- Right wall of a walking toy's gearbox; it carries gears, motor and linkage. 100,000 a year; dry, sun to 35 °C.
- Datum: output axle; x rearward, y up, z left from the robot's middle.
- Axle journal: 3 mm, z −9 to −7.
- Steel pin: 1.5 mm, from z −11.3, at (−2.6, 9.6).
- Gear bracket: pushed on at (−10.9, 0) and (12.3, 0), seated at z 2.3.
- Motor: 6 × 12 mm; axis crosses the steel pin at z 0.3, rising 15° rearward; front 9.6 mm out.
- Opposite wall: 2 × 6 tapping screws at x −9.5 and 15, y −7.2 and 22; joint z 1.5.
- Crank: 14 mm disc, back at z −13.3; hub 4.4 × 4.
- Link: needs a 4 mm pin at (0, 16), z −16.2 to −21.6, taking a cap's 1.9 × 3 stem.
- Panel stand: 3.2 mm stub at (3, 23), z −3.9 to −7.1; 20° notches on the middle plane, radius 3.7 to 4.4.
- Accessory pegs: 3 mm, z −13.2; front and rear at y 10, below at x 9.8.

Nearly every neighbour comes on along the axle, so I put all features in that direction and mould the wall in ABS with a plain two-part mould, without slides. Half-round slots, open inward, take the accessory pegs.

A 1.4 mm plate with a rim 3.5 mm deep carries ribbed posts that rise 14 mm to the screw joint. Their pilot holes are 1.6 mm wide and 6 deep.

The axle runs in a 3.1 mm bore. Outside it the bore opens to 4.7 mm, so the crank's hub doesn't rub. The steel pin stands in a blind seat.

The motor lies in two saddles between cheeks. Small ribs squeeze its can by 0.09 mm, so that its leads don't take the torque.

For the tilt, a leaf 1.1 mm thick stands 14 mm off the plate. Its ridge rests at radius 3.8 in a notch and must give 0.6 mm to pass a tooth. It is bent only while the head turns, so it doesn't creep.

The part in CadQuery (millimetres):

```python
"""Gearbox frame."""

import math
import cadquery as cq

DRAFT = 1
RIB_DRAFT = 0.5
WALL = 1.2
EDGE = 0.4  # radius on edges that a child handles
ROOT = 0.3  # radius where rims and bosses meet a plate
LEAD_IN = 0.3
PRESS, SLIP, CRUSH_D, CRUSH_RIBS = 0.1, 0.06, 0.3, 3  # push fits slip in their sockets and are tight on short ribs, so that a thumb seats them
STEEL_PRESS = 0.015  # all that plain bores bear on steel pins; their cores are fitted by trial shots
PLAY = 0.2  # of moulded pivots, on the diameter
FRONT, REAR, BOTTOM, TOP, CORNER = -14, 20, -11, 26, 2
HALF_WIDTH, RIM, PLATE = 14, 3.5, 1.4
INSIDE, RIM_EDGE = HALF_WIDTH - PLATE, HALF_WIDTH - RIM
RIVET_D, RIVET_HIGH, RIVET_INSET, RIVETS_A_ROW = 1.4, 0.55, 1.6, 6
PEG_D, PEG_X = 3, 13.2  # accessory pegs, and half their spacing
SLOT_LENGTH, SLOT_WALL, SLOT_HEIGHT, KEEL_SLOT = 5.5, 1, 10, 9.8
RECESS_D, RECESS_DEEP, RECESS_LOBE_D = 15.2, 1, 8.6
HUB_PLAY, HUB_BORE_END = 0.3, 9  # the cranks' hubs run clear of the walls, which only catch them in a knock
BODY_PIN = (0, 16)
BOSS_D, BOSS_END = 8.6, 16.2
SCREWS = [(x, y) for x in (-9.5, 15) for y in (-7.2, 22)]
POST_D, POST_END, POST_RIB = 4.2, 1.5, 0.9
TILT_AT, TUBE_D = (3, 23), 5.6
PAWL_W, PAWL_T, PAWL_END, PAWL_LEAD = 3.6, 1.1, 1.6, 0.9  # the spring leaf of the tilt's detent
NOSE_R, NOSE_HIGH, NOSE_LAND = 3.8, 0.7, 0.2  # the ridge along that leaf; its radius is from the tilt axis
WEB_THICK = 0.9
PILOT_D = 1.6
PILOT_DEEP = 6
MODULE = 0.5
SHIFT = 0.4
PINION_TEETH = 8
WHEEL_TEETH = 31
CENTRES = MODULE * ((PINION_TEETH + WHEEL_TEETH) / 2 + SHIFT)
MOTOR_SLOPE = 15
LAY_ANGLE = MOTOR_SLOPE + 90
LAY = (CENTRES * math.cos(math.radians(LAY_ANGLE)), CENTRES * math.sin(math.radians(LAY_ANGLE)))
LAY_D = 1.5
LAY_FROM = -11.3
LAY_HUB_D = 4.4
LAY_HUB_END = -7.3
FRAME_JOURNAL_D = 3
GEAR_PLAY, THRUST = 0.1, 0.1  # bore play, and end play to each neighbour
COLLAR_HIGH = 0.2
OUTPUT_WHEEL = (-6.7, -4.9)
FRAME_BEARING_END = OUTPUT_WHEEL[0] - COLLAR_HIGH - THRUST
BRACKET_POSTS = [(-10.9, 0), (12.3, 0)]
SPIGOT_D, SPIGOT_END = 3.5, 5
BRACKET_SEAT = 2.3
MOTOR_D = 6
MOTOR_L = 12
MOTOR_Z, MOTOR_FRONT = 0.3, 9.6
MOTOR_PINION_D = 5.2
SEAT_PLAY, SEAT_HALF, SEAT_TOP, SEAT_GRIP, SEAT_WALL = 0.1, 4.3, 2.2, 0.09, 0.9
REAR_SADDLE = 16.4
PIN_D, PIN_BORE_DEEP, STEM_D, STEM_L = 4, 5, 1.9, 3
CAP_GRIP = 1.4
THROW = 5
CRANK_LOBE_D = 7.4
CRANK_HUB_D = 4.4
CAP_X = 21.6
STAND_W = 7.8
STUB_D = 3.2
STUB_L = 3.2
TILT = -1


def polar(radius, angle, centre=(0, 0)):
    return (centre[0] + radius * math.cos(math.radians(angle)), centre[1] + radius * math.sin(math.radians(angle)))


def heading(start, end):
    return math.degrees(math.atan2(end[1] - start[1], end[0] - start[0]))


def narrowed(d, length, draft):
    return d - 2 * abs(length) * math.tan(math.radians(draft))


def rise(sketch, z0, z1, draft=0, axes=cq.Location()):
    """Extrudes a sketch from height z0 to z1; it narrows toward z1 by the draft."""
    plane = cq.Plane(axes * cq.Location((0, 0, z0)))
    return cq.Workplane(plane).placeSketch(sketch).extrude(z1 - z0, taper=draft)


def flared(outline, z0, z1, draft):
    """Lofts an outline from height z0 to z1; it widens toward z1 by the draft."""
    wide = outline.offset2D(abs(z1 - z0) * math.tan(math.radians(draft)), "intersection")[0]
    return cq.Solid.makeLoft([outline.moved(cq.Location((0, 0, z0))), wide.moved(cq.Location((0, 0, z1)))], True)


def placed(places, tool):
    """Copies of a tool at each place."""
    solid = tool.solids().val()
    return cq.Workplane(obj=cq.Compound.makeCompound([solid.moved(cq.Location((x, y, 0))) for x, y in places]))


def turned(places, profile):
    """Revolves a profile of (diameter, z) about an upright axis at each place."""
    outline = [(0, profile[0][1]), *[(d / 2, z) for d, z in profile], (0, profile[-1][1])]
    return placed(places, cq.Workplane("XZ").polyline(outline).close().revolve(360, (0, 0, 0), (0, 1, 0)))


def post(places, d, z0, z1, draft=RIB_DRAFT):
    """A round post, or a cored hole, of diameter d at z0 that narrows toward z1."""
    return turned(places, [(d, z0), (narrowed(d, z1 - z0, draft), z1)])


def pin(places, d, z0, z1, draft=0, lead=LEAD_IN):
    """A pin with a lead-in at its end z1; one that grips has no draft."""
    tip = narrowed(d, z1 - z0, draft)
    return turned(places, [(d, z0), (tip, z1 - math.copysign(lead, z1 - z0)), (tip - 2 * lead, z1)])


def socket(places, d, mouth, floor, lead=LEAD_IN, draft=0):
    """A hole with a lead-in at its mouth."""
    return turned(places, [(d + 2 * lead, mouth), (d, mouth + math.copysign(lead, floor - mouth)), (narrowed(d, floor - mouth, draft), floor)])


def domes(places, d, high, z):
    """Spherical caps of diameter d that stand on height z; a negative height hangs below it."""
    radius = (d * d / 4 + high * high) / (2 * abs(high))
    half = math.asin(d / 2 / radius) / 2
    middle = (radius * math.sin(half), z + high - math.copysign(radius * (1 - math.cos(half)), high))
    section = cq.Workplane("XZ").moveTo(0, z).lineTo(d / 2, z).threePointArc(middle, (0, z + high)).close()
    return placed(places, section.revolve(360, (0, 0, 0), (0, 1, 0)))


def patch(x0, x1, y0, y1, radius=0):
    """A rectangle between four edges."""
    shape = cq.Sketch().push([((x0 + x1) / 2, (y0 + y1) / 2)]).rect(abs(x1 - x0), abs(y1 - y0)).reset()
    if radius:
        shape = shape.vertices().fillet(radius).reset()
    return shape


def level(part, z):
    """The edges that lie flat at height z."""
    return part.edges(cq.selectors.BoxSelector((-99, -99, z - 1e-3), (99, 99, z + 1e-3), boundingbox=True))


def push_socket(part, at, size, mouth, floor, ribs_end, lead=LEAD_IN):
    """A hexagon socket that slips over a shaft of that size. Fine ribs on alternate flats run from its floor to ribs_end; they grip the shaft and give way to it."""
    across_corners = (size + SLIP) / math.cos(math.radians(30))
    ribs = [polar((size - PRESS + CRUSH_D) / 2, 30 + 360 * k / CRUSH_RIBS, at) for k in range(CRUSH_RIBS)]
    return (
        part.cut(cq.Workplane("XY", origin=(*at, mouth)).polygon(6, across_corners).extrude(floor - mouth))
        .cut(turned([at], [(size + 2 * lead, mouth), (size, mouth + math.copysign(lead, floor - mouth))]))
        .union(pin(ribs, CRUSH_D, floor, ribs_end, lead=CRUSH_D / 3))
    )


def hollow_pin(part, at, z0, z1):
    """A linkage pin, whose socket takes the round stem of a cap."""
    way = math.copysign(1, z1 - z0)
    part = part.union(pin([at], PIN_D, z0, z1, RIB_DRAFT, LEAD_IN / 2))
    part = push_socket(part, at, STEM_D, z1, z1 - way * (STEM_L + PLAY), z1 - way * (STEM_L - LEAD_IN - CAP_GRIP - CRUSH_D / 3), LEAD_IN / 2)
    return part.cut(post([at], STEM_D - PLAY, z1, z1 - way * PIN_BORE_DEEP, DRAFT))


SLOTS = [((FRONT, SLOT_HEIGHT), (1, 0), SLOT_LENGTH), ((REAR, SLOT_HEIGHT), (-1, 0), SLOT_LENGTH), ((KEEL_SLOT, BOTTOM), (0, 1), SLOT_LENGTH - SLOT_WALL)]
MOTOR_AXES = cq.Location((*LAY, 0), (0, 0, 1), MOTOR_SLOPE)
PAWL_AXES = cq.Location((*TILT_AT, 0), (0, 0, 1), TILT)


def wall_outline(inset=0):
    return patch(FRONT + inset, REAR - inset, BOTTOM + inset, TOP - inset, CORNER - inset)


def slot_body(side, mouth, inward, length, width, end_draft=0):
    """A U-section along a peg slot: round on the outside of the wall, and running in to the rim's edge."""
    plane = cq.Plane((*mouth, side * PEG_X), (0, 0, side), (*inward, 0))
    depth = PEG_X - RIM_EDGE
    flare = narrowed(width, depth, -DRAFT) / 2
    end = cq.Location(plane) * cq.Location((0, 0, length)) * cq.Location((0, 0, 0), (0, 1, 0), end_draft)
    beyond = cq.Workplane(cq.Plane(end)).rect(4 * width, 4 * width).extrude(width)
    return (
        cq.Workplane(plane)
        .moveTo(0, -width / 2)
        .threePointArc((width / 2, 0), (0, width / 2))
        .lineTo(-depth, flare)
        .lineTo(-depth, -flare)
        .close()
        .extrude(length + EDGE)
        .cut(beyond)
    )


def rivet_places(side):
    """Imitation rivets round the wall's edge, but for those at the front and rear slots or in the way of the crank."""
    steps = range(RIVETS_A_ROW)
    xs = [FRONT + RIVET_INSET + k * (REAR - FRONT - 2 * RIVET_INSET) / steps[-1] for k in steps]
    ys = [BOTTOM + RIVET_INSET + k * (TOP - BOTTOM - 2 * RIVET_INSET) / steps[-1] for k in steps]
    ring = [(x, y) for i, x in enumerate(xs) for k, y in enumerate(ys) if {i, k} & {0, steps[-1]}]
    return [p for p in ring if math.hypot(*p) > THROW + CRANK_LOBE_D / 2 + RIVET_D and all(math.dist(p, mouth) > PEG_D + RIVET_D for mouth, _, _ in SLOTS[:2])]


def crank_recess(side, grow=0):
    """The recess's lobe shows where the crank's pin starts: to the rear on the left, to the front on the right."""
    return cq.Sketch().circle(RECESS_D / 2 + grow).push([(side * THROW, 0)]).circle(RECESS_LOBE_D / 2 + grow).reset().clean()


def side_wall(side, boss_end):
    """What frame (side -1) and cover (side 1) share: plate, rim, rivets, peg slots, crank recess, body pin and tilt tube."""
    outside, inside, rim = side * HALF_WIDTH, side * INSIDE, side * RIM_EDGE
    floor = side * (HALF_WIDTH - RECESS_DEEP)
    wall = rise(wall_outline(), rim, outside, RIB_DRAFT)
    wall = level(wall, outside).fillet(EDGE)
    wall = wall.cut(rise(wall_outline(WALL), rim, inside, DRAFT))
    for mouth, inward, length in SLOTS:
        wall = wall.union(slot_body(side, mouth, inward, length, PEG_D + 2 * SLOT_WALL))
        wall = wall.cut(slot_body(side, mouth, inward, length - SLOT_WALL, PEG_D, DRAFT))
    wall = wall.union(rise(crank_recess(side, WALL), inside, floor - side * WALL))
    wall = wall.cut(rise(crank_recess(side), outside, floor))
    wall = wall.union(post([(0, 0)], CRANK_HUB_D + HUB_PLAY + 2 * WALL, inside, boss_end))
    wall = wall.cut(socket([(0, 0)], CRANK_HUB_D + HUB_PLAY, floor, side * HUB_BORE_END, draft=RIB_DRAFT))  # it narrows inward, as the crank's hub does
    wall = wall.union(turned([BODY_PIN], [(BOSS_D, outside), (BOSS_D - PLAY / 2, side * (BOSS_END - LEAD_IN)), (BOSS_D - 2 * LEAD_IN, side * BOSS_END)]))
    wall = wall.cut(post([BODY_PIN], BOSS_D - 2 * PLATE, inside, side * (BOSS_END - WALL), DRAFT))
    wall = hollow_pin(wall, BODY_PIN, side * BOSS_END, side * CAP_X)
    tube_end = side * (STAND_W / 2 + THRUST)
    wall = wall.union(post([TILT_AT], TUBE_D, inside, tube_end))
    wall = level(wall, inside).fillet(ROOT)
    tube_floor = side * (STAND_W / 2 + STUB_L + LEAD_IN)
    wall = wall.cut(socket([TILT_AT], STUB_D + PLAY, tube_end, tube_floor, draft=RIB_DRAFT))
    wall = wall.cut(post([TILT_AT], STUB_D - PLAY, tube_floor, inside))
    return wall.union(domes(rivet_places(side), RIVET_D, side * RIVET_HIGH, outside))


def motor_room(start, end, d):
    """The room of the motor's can, or of its pinion, between two places on the motor's axis."""
    return cq.Solid.makeCylinder(d / 2, end - start, cq.Vector(start, 0, MOTOR_Z), cq.Vector(1, 0, 0)).moved(MOTOR_AXES)


def post_rib(at, angle, z1):
    """A stiffening rib along a post of the frame."""
    rib = patch(0, POST_D / 2 + POST_RIB, -WALL / 2, WALL / 2, EDGE)
    return rise(rib, -INSIDE, z1, RIB_DRAFT, cq.Location((*at, 0), (0, 0, 1), angle))


def tilt_pawl():
    """A leaf that stands on the frame under the tilt axis. Its ridge lies in a notch of the panel support's stand, so it is only bent while the head is turned."""
    land, foot, face = NOSE_LAND / 2, NOSE_LAND / 2 + NOSE_HIGH, -NOSE_R - NOSE_HIGH
    half = [(PAWL_W / 2, face - PAWL_T), (PAWL_W / 2, face), (foot, face), (land, -NOSE_R)]
    section = cq.Workplane("XY").polyline([*half, *[(-x, y) for x, y in half[::-1]]]).close()
    lower = flared(section.val(), 0, -INSIDE, RIB_DRAFT)
    lead = (
        cq.Workplane("YZ")
        .polyline([(face, PAWL_END), (-NOSE_R, PAWL_END - PAWL_LEAD), (-NOSE_R, PAWL_END)])
        .close()
        .extrude(PAWL_W, both=True)
    )
    pawl = section.extrude(PAWL_END, taper=RIB_DRAFT).union(lower).cut(lead)
    # its root fills a corner of the body pin's coring
    centre = (BODY_PIN[0] - TILT_AT[0], BODY_PIN[1] - TILT_AT[1])
    radius = BOSS_D / 2 - EDGE
    x, y = -PAWL_W / 2 - 2 * ROOT, face - PAWL_T - 2 * ROOT
    corner = (
        cq.Workplane("XY")
        .moveTo(x, y)
        .lineTo(centre[0] + math.sqrt(radius**2 - (y - centre[1]) ** 2), y)
        .threePointArc(polar(radius, 45, centre), (x, centre[1] + math.sqrt(radius**2 - (x - centre[0]) ** 2)))
        .close()
    )
    return pawl.union(flared(corner.val(), -INSIDE, WALL - BOSS_END, DRAFT))


frame = side_wall(-1, FRAME_BEARING_END)
frame = frame.cut(socket([(0, 0)], FRAME_JOURNAL_D + GEAR_PLAY, FRAME_BEARING_END, -HUB_BORE_END))
frame = frame.union(tilt_pawl().val().moved(PAWL_AXES))
x, y, z = (PAWL_AXES * cq.Location((0, -NOSE_R - NOSE_HIGH, -INSIDE))).toTuple()[0]
across, along = PAWL_W / 2 + ROOT, PAWL_T + ROOT
leaf_root = cq.selectors.BoxSelector((x - across, y - along, z - 0.01), (x + across, y + along, z + 0.01), boundingbox=True)
frame = frame.edges(leaf_root).fillet(ROOT)  # the leaf's root
# screw posts; the cover's sleeves slip over their ends
frame = frame.union(post(SCREWS, POST_D, -INSIDE, POST_END))
for at, angles in zip(SCREWS, ((150, 270), (90, 200), (-45, 180), (45, 170))):
    for angle in angles:
        frame = frame.union(post_rib(at, angle, -SEAT_PLAY))
frame = frame.cut(socket(SCREWS, PILOT_D, POST_END, POST_END - PILOT_DEEP, draft=RIB_DRAFT))
# bracket posts, shouldered for the bracket
frame = frame.union(post(BRACKET_POSTS, POST_D + PLAY, -INSIDE, BRACKET_SEAT))
for at, angle in zip(BRACKET_POSTS, (235, -30)):
    frame = frame.union(post_rib(at, angle, BRACKET_SEAT))
frame = frame.union(pin(BRACKET_POSTS, SPIGOT_D, BRACKET_SEAT, SPIGOT_END))
frame = frame.cut(post(BRACKET_POSTS, PILOT_D, SPIGOT_END, SPIGOT_END - PILOT_DEEP))
frame = frame.union(post([LAY], LAY_HUB_D, -INSIDE, LAY_HUB_END))
for at in BRACKET_POSTS:  # a low web ties each to the lay shaft's hub
    web = patch(0, math.dist(at, LAY), -WEB_THICK / 2, WEB_THICK / 2)
    frame = frame.union(rise(web, -INSIDE, -RIM_EDGE + THRUST, RIB_DRAFT, cq.Location((*at, 0), (0, 0, 1), heading(at, LAY))))
# the press only sets the lay shaft upright: the bracket's blind seat shuts it in
frame = frame.cut(turned([LAY], [(LAY_D + LEAD_IN, LAY_HUB_END), (LAY_D - STEEL_PRESS, LAY_FROM + 2 * LAY_D - LEAD_IN), (LAY_D - STEEL_PRESS, LAY_FROM)]))
# motor seat: a front wall that stops the can, two saddles and four cheeks
front = MOTOR_FRONT - SEAT_PLAY / 2
cheek = MOTOR_D / 2
frame = frame.union(rise(patch(front - SEAT_WALL, front + WALL, -SEAT_HALF, SEAT_HALF), -INSIDE, MOTOR_Z, RIB_DRAFT, MOTOR_AXES))
frame = frame.union(rise(patch(REAR_SADDLE - WALL / 2, REAR_SADDLE + WALL / 2, -cheek - EDGE, cheek + EDGE), -INSIDE, MOTOR_Z, RIB_DRAFT, MOTOR_AXES))
for way in (-1, 1):
    frame = frame.union(rise(patch(front - SEAT_WALL, front + 2 * WALL, way * cheek, way * SEAT_HALF), -INSIDE, SEAT_TOP, RIB_DRAFT, MOTOR_AXES))
    frame = frame.union(rise(patch(REAR_SADDLE - WALL, REAR_SADDLE + WALL, way * cheek, way * SEAT_HALF), -INSIDE, SEAT_TOP, RIB_DRAFT, MOTOR_AXES))
frame = frame.union(rise(patch(front, REAR_SADDLE, -WALL / 2, WALL / 2), -INSIDE, MOTOR_Z - cheek - EDGE, RIB_DRAFT, MOTOR_AXES))
frame = frame.cut(cq.Workplane(obj=motor_room(front, front + MOTOR_L, MOTOR_D + SEAT_PLAY / 2)))
frame = frame.cut(cq.Workplane(obj=motor_room(front - WALL, front, MOTOR_PINION_D + PLAY)))  # the pinion passes here on its way in
# a rib on each cheek grips the can, so that the leads don't take its torque
ribs = [(MOTOR_AXES * cq.Location((x, way * (MOTOR_D - SEAT_GRIP + CRUSH_D) / 2, 0))).toTuple()[0][:2] for x in (front + WALL / 2, REAR_SADDLE) for way in (-1, 1)]
frame = frame.union(pin(ribs, CRUSH_D, MOTOR_Z - WALL, MOTOR_Z + WALL, lead=CRUSH_D / 3))

result = frame
```
